- The last link but one of a welding robot: it swings in the forearm's fork from -135 to 90° and carries the turning torch flange.
- Datum: where the bend axis crosses the torch axis.
- Right: reducer output, 50 across, face at 42, eight M5 on a 32 circle and two 5 mm dowels. Left: bearing 52 outside, from 57 to 64.
- Fork: inner faces at 68 each side. On the right a boss, 85 across, reaches in to 47, and the reducer's fixed case, 68 across, to 45. With the head at 0°, a 4 mm gauge pin passes from the inside through the head into the boss, 38 from the bend axis and 15° above the torch axis.
- Front: a bearing holder with a 104 pilot and eight M4 on 112 seats 72 ahead.
- Gears: a 77 ring gear on the torch axis, 52.5 to 65 ahead. Its 55 neck reaches back to 45.5, through a lip seal 63 outside. Parallel to it, 45 to the left, a shaft in 22 mm seats with a pinion of 16.8. A bevel pair on the bend axis drives it.
- A torch cable of up to 50 passes through.
- 22 N m steady, 74 at peak. Grease inside. 2,000 a year.

Every gram here hangs at the end of the arm, so it's A356. The shape opens without sand cores, which suits a gravity die.

A round body, 120 across, holds the gears. Its back lies 45 ahead of the bend axis and so clears the fork's boss by 2.5 as the head swings. Two ears reach back with about 52 between them for the cable. The right one is 18 thick and ends 3 short of the boss and 1 short of the reducer's case. The left is 38 thick, because it also houses the bevel gears, and stays 4 off the fork.

The gear room is 104 across and 21 deep. The small pinion reaches 45 + 8.4 = 53.4 from the axis, beyond the room's 52, so it gets a pocket of its own.

Both bend seats must line up. A 22 bore is cut together with the left bearing's seat, and the reducer's seat is centred on it from the other side. 6.5 mm of wall remain under the reducer screws. Grease ports are drilled and tapped, and the outside is painted.

CAD program (CadQuery, mm):

```python
"""Wrist head."""

import math
import cadquery as cq

WAYS = {"+X": (1, 0, 0), "-X": (-1, 0, 0), "+Y": (0, 1, 0), "-Y": (0, -1, 0), "+Z": (0, 0, 1), "-Z": (0, 0, -1)}


def polar(radius, degrees, centre=(0, 0)):
    return centre[0] + radius * math.cos(math.radians(degrees)), centre[1] + radius * math.sin(math.radians(degrees))


def bolt_circle(d, count, start=0, centre=(0, 0)):
    return [polar(d / 2, start + 360 * k / count, centre) for k in range(count)]


ALLOY_STOCK = 2
BEARING_GRIP = 0.01  # of a bearing ring that nothing clamps: k5 journals, N7 seats
MILLED_OVER = 0.04  # a seat that is too large for the boring head is roughed, then milled round in one finish pass at full depth
DRILL_POINT = 140
PITCH = {2.5: 0.45, 3: 0.5, 4: 0.7, 5: 0.8, 6: 1, 8: 1.25, 10: 1.5, 12: 1.75, 16: 2}
CLEAR = {3: 3.4, 4: 4.5, 5: 5.5, 6: 6.6, 8: 9, 10: 11, 12: 13.5, 16: 18}
PLUG_D = 10
WRIST_ZERO_PIN = 4
WAVE_CIRCLE = 76
WAVE_BOLTS = 12
WAVE_OUTPUT = 50
WAVE_FACE = 32
WAVE_OUTPUT_CIRCLE = 32
WAVE_OUTPUT_SCREWS = [at for k, at in enumerate(bolt_circle(WAVE_OUTPUT_CIRCLE, 10)) if k % 5]
WAVE_DOWELS, WAVE_DOWEL = bolt_circle(WAVE_OUTPUT_CIRCLE, 2), 5
WRIST_SHAFT = 10
HEAD_BEARING = (40, 52, 7)
SHAFT_BEARING = (WRIST_SHAFT, 22, 6)
BORE_SEAL = (55, 63, 5)
HEAD_CAP = (42, 7)
CHEEK_FLOOR = 74
BEND_ZERO = (WAVE_CIRCLE / 2, 180 / WAVE_BOLTS)  # radius, angle
TWIST_SLEEVE_LEVEL = 57
RING_TEETH, LAY_TEETH = 76, 14
LAY_Y = (RING_TEETH + LAY_TEETH) / 2  # module 1
BEVEL_WHEEL_HUB = 18
LAY_BEARING_LEVEL = 23
HEAD_R = 60
HEAD_BACK = 45
HEAD_FACE = 72
HEAD_FLOOR = 51
HEAD_ROOM = 104
EAR_INNER, NEAR_EAR_FACE, FAR_EAR_FACE, EAR_R = 26, -44, 64, 32
NEAR_EAR = [(0, 0, EAR_R), (54, -33, 6), (54, 33, 6)]
FAR_EAR = [(0, 0, EAR_R), (80, -29, 6), (80, 29, 6)]
HOLDER_SCREWS = bolt_circle(112, 8, 22.5)
HEAD_WASHER, HEAD_WASHER_SEAT = (41, 23, 1.5), -35.5  # one steel ring spreads the load of all eight screws
KEEPER_SCREWS = [polar(14, a, (LAY_Y, 0)) for a in (-100, 100)]
BORE_SEAL_LEVEL = 47
NIPPLE_X = 58


def around(plane, circles):
    """The outline of a band laid anticlockwise round circles (u, v, radius)."""
    normals = []
    for (u0, v0, r0), (u1, v1, r1) in zip(circles, circles[1:] + circles[:1]):
        normals.append(math.degrees(math.atan2(v1 - v0, u1 - u0) - math.acos((r0 - r1) / math.hypot(u1 - u0, v1 - v0))))
    outline = plane
    for k, (u, v, r) in enumerate(circles):
        sweep = (normals[k] - normals[k - 1]) % 360
        start, middle, end = [polar(r, normals[k - 1] + sweep * part, (u, v)) for part in (0, 0.5, 1)]
        outline = outline.lineTo(*start) if k else outline.moveTo(*start)
        outline = outline.threePointArc(middle, end)
    return outline.close()


def lug(ear, inner, outer):
    """An ear with drafted faces, rounded on its outer side."""
    lean = math.copysign(1, inner)
    wedge = (
        cq.Workplane("XY", origin=(0, 0, -50))
        .polyline([(-40, inner + 1.3 * lean), (100, inner - 1.4 * lean), (100, outer + 2 * lean), (-40, outer - 0.7 * lean)])
        .close()
        .extrude(100)
    )
    return (
        around(cq.Workplane("XZ", origin=(0, 80, 0)), ear)
        .extrude(160)
        .intersect(wedge)
        .faces(">Y" if inner > 0 else "<Y")
        .edges()
        .fillet(5)
    )


def point(axis, level, u, v):
    return {"X": (level, u, v), "Y": (u, level, v), "Z": (u, v, level)}[axis[-1]]


def spot(way, level, at=(0, 0), turn=0):
    """The place whose z looks along way."""
    plane = cq.Plane(point(way, level, *at), (0, 1, 0) if way[1] == "X" else (1, 0, 0), WAYS[way])
    return cq.Location(plane) * cq.Location((0, 0, 0), (0, 0, 1), turn)


def cutters(section, way, level, at):
    """Revolves a section (radius, height above level) and sets it at each place."""
    cutter = cq.Workplane("XZ").polyline(section).close().revolve(360, (0, 0, 0), (0, 1, 0)).val()
    return cq.Workplane("XY").newObject([cutter.moved(spot(way, level, p, 11)) for p in at])


def seat(way, level, d, height, at=((0, 0),), lead=0):
    """A round machined floor at level, cleared to height above it. lead: chamfer at the mouth."""
    r = d / 2
    mouth = [(r, height - lead), (r + lead + 0.2, height + 0.2)] if lead else [(r, height + 0.2)]
    return cutters([(0, 0), (r, 0), *mouth, (0, height + 0.2)], way, level, at)


def holes(way, level, d, depth, at=((0, 0),), tap=0, ream=False, over=0):
    """Drilled holes from level down. tap: depth of thread, equal to depth if it goes through; over: metal that may stand above level."""
    r = d / 2
    if tap == depth:
        core = r
    elif tap:
        core = round(d - PITCH[d] + 0.001, 1) / 2
    else:
        core = (d - 0.2 * ream) / 2
    full = tap or depth - ream
    step = [(core, -full), (r, -full)] if core < r else []
    tip = -depth - core / math.tan(math.radians(DRILL_POINT / 2))
    return cutters([(0, tip), (core, -depth), *step, (r, over + 0.2), (0, over + 0.2)], way, level, at)


# casting
face = HEAD_FACE + ALLOY_STOCK
head = (
    cq.Workplane("YX")
    .polyline([(0, HEAD_BACK), (HEAD_R - 0.5, HEAD_BACK), (HEAD_R + 0.3, face), (0, face)])
    .close()
    .revolve(360, (0, 0, 0), (0, 1, 0))
    .edges("<X")
    .fillet(5)
    .rotate((0, 0, 0), (1, 0, 0), 37)
    .union(lug(NEAR_EAR, -EAR_INNER, NEAR_EAR_FACE - ALLOY_STOCK))
    .union(lug(FAR_EAR, EAR_INNER, FAR_EAR_FACE + ALLOY_STOCK))
)

# front face
head = head.cut(cq.Workplane("YZ", origin=(HEAD_FACE, 0, 0)).rect(150, 150).extrude(20))

# gear room, seal seat, torch bore
head = (
    head.cut(seat("+X", HEAD_FLOOR, HEAD_ROOM + MILLED_OVER / 2, HEAD_FACE - HEAD_FLOOR, lead=0.5))
    .cut(seat("+X", BORE_SEAL_LEVEL, BORE_SEAL[1], HEAD_FLOOR - BORE_SEAL_LEVEL, lead=0.3))
    .cut(seat("+X", HEAD_BACK - 1, BORE_SEAL[0] + 1, BORE_SEAL_LEVEL - HEAD_BACK + 1))
)

# pinion room, shaft bore, hub relief
head = (
    head.cut(seat("+X", HEAD_FLOOR, SHAFT_BEARING[1] + 1, HEAD_FACE - HEAD_FLOOR, [(LAY_Y, 0)]))
    .cut(seat("+X", LAY_BEARING_LEVEL, SHAFT_BEARING[1], HEAD_FLOOR - LAY_BEARING_LEVEL, [(LAY_Y, 0)], lead=0.3))
    .cut(seat("+X", 16, BEVEL_WHEEL_HUB + 1.5, LAY_BEARING_LEVEL - 16, [(LAY_Y, 0)]))
)

# holder screws, keeper screws
head = (
    head.cut(holes("+X", HEAD_FACE, 4, 12, HOLDER_SCREWS, tap=9.5))
    .cut(holes("+X", HEAD_FLOOR, 3, 9, KEEPER_SCREWS, tap=7))
)

# near ear face
head = head.cut(
    cq.Workplane("XZ", origin=(0, NEAR_EAR_FACE, 0))
    .center((HEAD_BACK - 1 - 50) / 2, 0)
    .rect(HEAD_BACK - 1 + 50, 120)
    .extrude(6)
)

# output seat, output screws, output dowels, zero pin
head = (
    head.cut(seat("-Y", -CHEEK_FLOOR + WAVE_FACE, WAVE_OUTPUT, 2, lead=0.3))
    .cut(holes("-Y", -CHEEK_FLOOR + WAVE_FACE, CLEAR[5], 9, WAVE_OUTPUT_SCREWS))
    .cut(holes("-Y", -CHEEK_FLOOR + WAVE_FACE, WAVE_DOWEL, 9, WAVE_DOWELS, ream=True))
    .cut(holes("-Y", NEAR_EAR_FACE, WRIST_ZERO_PIN, 20, [polar(*BEND_ZERO)], ream=True))
)

# far ear face
head = head.cut(cq.Workplane("XZ", origin=(0, FAR_EAR_FACE, 0)).center(15, 0).rect(160, 140).extrude(-6))

# gear bore, bearing seat, inner ring relief
head = (
    head.cut(seat("+Y", EAR_INNER - 0.5, HEAD_CAP[0], FAR_EAR_FACE - EAR_INNER + 0.5))
    .cut(seat("+Y", TWIST_SLEEVE_LEVEL, HEAD_BEARING[1] - BEARING_GRIP, HEAD_BEARING[2], lead=0.3))
    .cut(seat("+Y", TWIST_SLEEVE_LEVEL - 1, 48, 1))
)

# washer seat, datum bore
head = (
    head.cut(seat("+Y", HEAD_WASHER_SEAT, HEAD_WASHER[0] + 0.5, 10))
    .cut(seat("+Y", NEAR_EAR_FACE + 1, 22, HEAD_WASHER_SEAT - NEAR_EAR_FACE - 1))  # bored with the bearing's seat; the output's seat is centred on it
)

# grease port, way to the bevel wheel's screw
head = (
    head.cut(holes("+Z", HEAD_R, 6, 9, [(NIPPLE_X, 0)], tap=9))
    .cut(holes("-X", -EAR_R, PLUG_D, 12, [(LAY_Y, 0)], tap=12))
)

# grease outlet, bevel grease ports
head = (
    head.cut(holes("-Z", -HEAD_R, 6, 9, [(NIPPLE_X, 0)], tap=9))
    .cut(holes("+Z", EAR_R, 6, 12, [(0, LAY_Y)], tap=12, over=0.5))
    .cut(holes("-Z", -EAR_R, 6, 12, [(0, LAY_Y)], tap=12, over=0.5))
)

result = head
```
